- Joins the end of a drone's arm to the two side plates that carry its motors.
- Datum: x outward along the arm from the rotors' axis, y across, z up from the arm's axis.
- The arm is a carbon tube, 45 mm outside and 40 inside, ending at x -10. It has a 5.3 mm hole at x -31, facing -y.
- The plates' inner faces are 62 mm apart. Each has 4.5 mm holes at x -49 and -13, z ±19, and 4.02 mm locating holes at x -50 and -12: at z -11 on the +y plate, at z 11 on the other.
- Wires leave the tube's end and need a 35 mm opening.
- Connectors pass 28 mm above and below the axis, within 16 mm of the middle.
- Load: 530 N of lift at x 0, plus 20 N m from the hubs.
- Must come off the tube for repair. Rain; 240 a year.

The block has to grip a carbon tube without harming it, and let go again. A slit clamp does both. I mill it from 6061-T6, 50 mm long, 62 wide to fit between the plates and 52 high, which stays under the connectors. In rain, bare aluminium would corrode against the carbon and seize on it, so the block is anodised.

The 45.1 mm bore takes 46 mm of tube. It ends at a shoulder round a 39 mm mouth, which passes the wires. One 2.5 mm slit opens toward +y, and two M4 screws beside the tube close it. An M5 screw from -y puts its tip in the tube's hole, so the pod can't turn if the clamp slips.

Lift and hub moment make 530 x 31 mm + 20 N m = 36 N m about the dowels' middle. Over two plates and 38 mm, with a share of the lift, a dowel carries about 610 N. The dowels sit in reamed holes. Each side's pair lies on one side of the slit, so closing the clamp doesn't shift one against the other. Four tapped holes a side hold the plates on.

The model, in build123d:

```python
"""Pod block."""

from functools import cache
from build123d import *

PITCH = {3: 0.5, 4: 0.7, 5: 0.8, 6: 1, 8: 1.25}
CLEAR = {3: 3.4, 4: 4.5, 5: 5.5, 6: 6.6, 8: 9}
BLOCK_TAP = 9
PINCH_TAP = 11
LEAD_IN = 0.5
SLIP = 0.1  # play on the diameter of a clamped tube
SLIT = 2.5
TUBE_D = 45
PRESS = 0.02
POD_INNER_W = 62
POD_BACK = -56
BLOCK_FRONT, BLOCK_H, TUBE_END, BLOCK_MOUTH = -6, 52, -10, 39
BLOCK_SCREWS, BLOCK_SCREW_Z = (-49, -13), 19
PINCH_SCREWS, PINCH_Y, DOG_X = (-38, -24), 26.7, -31
POD_DOWEL_D = 4
BLOCK_DOWEL_DEPTH = 7
BLOCK_DOWELS = (-50, -12)
BLOCK_DOWEL_Z = -11
HANGING = (Align.CENTER, Align.CENTER, Align.MAX)
BOTH = (1, -1)


def facing(point, way):
    """A place whose z points out of the work."""
    return Location(Plane(point, z_dir=way))


def bore(d, depth, lead_in=0):
    """A flat-bottomed hole down from each current location."""
    Cylinder(d / 2, depth, align=HANGING, mode=Mode.SUBTRACT)
    if lead_in:
        Cone(d / 2, d / 2 + lead_in, lead_in, align=HANGING, mode=Mode.SUBTRACT)


def core_depth(m, depth):
    return depth + 3 * PITCH[m]


def tapped(m, depth):
    """A blind thread with its deeper core hole."""
    bore(m, depth)
    bore(m - PITCH[m], core_depth(m, depth))


def reamed(d, depth):
    """A blind fitting hole with its deeper pilot."""
    bore(d, depth)
    bore(round(d - 0.2, 1), depth + 1)


@cache
def make_pod_block():
    with BuildPart() as block:
        with BuildSketch(Plane.YZ.offset(POD_BACK)):
            Rectangle(POD_INNER_W, BLOCK_H)
            Rectangle(POD_INNER_W, SLIT, align=(Align.MIN, Align.CENTER), mode=Mode.SUBTRACT)
        extrude(amount=BLOCK_FRONT - POD_BACK)
        with Locations(facing((POD_BACK, 0, 0), (-1, 0, 0))):
            bore(TUBE_D + SLIP, TUBE_END - POD_BACK, LEAD_IN)
            bore(BLOCK_MOUTH, BLOCK_FRONT - POD_BACK)
        with Locations(*[facing((x, a * POD_INNER_W / 2, b * BLOCK_SCREW_Z), (0, a, 0)) for x in BLOCK_SCREWS for a in BOTH for b in BOTH]):
            tapped(4, BLOCK_TAP)
        with Locations(*[(x, PINCH_Y, BLOCK_H / 2) for x in PINCH_SCREWS]):
            bore(CLEAR[4], BLOCK_H / 2)
            tapped(4, BLOCK_H / 2 + PINCH_TAP)
        with Locations(facing((DOG_X, -POD_INNER_W / 2, 0), (0, -1, 0))):
            bore(5, POD_INNER_W / 2)
        with Locations(*[facing((x, s * POD_INNER_W / 2, s * BLOCK_DOWEL_Z), (0, s, 0)) for x in BLOCK_DOWELS for s in BOTH]):
            reamed(POD_DOWEL_D - PRESS, BLOCK_DOWEL_DEPTH)
    return block.part


result = make_pod_block()
```
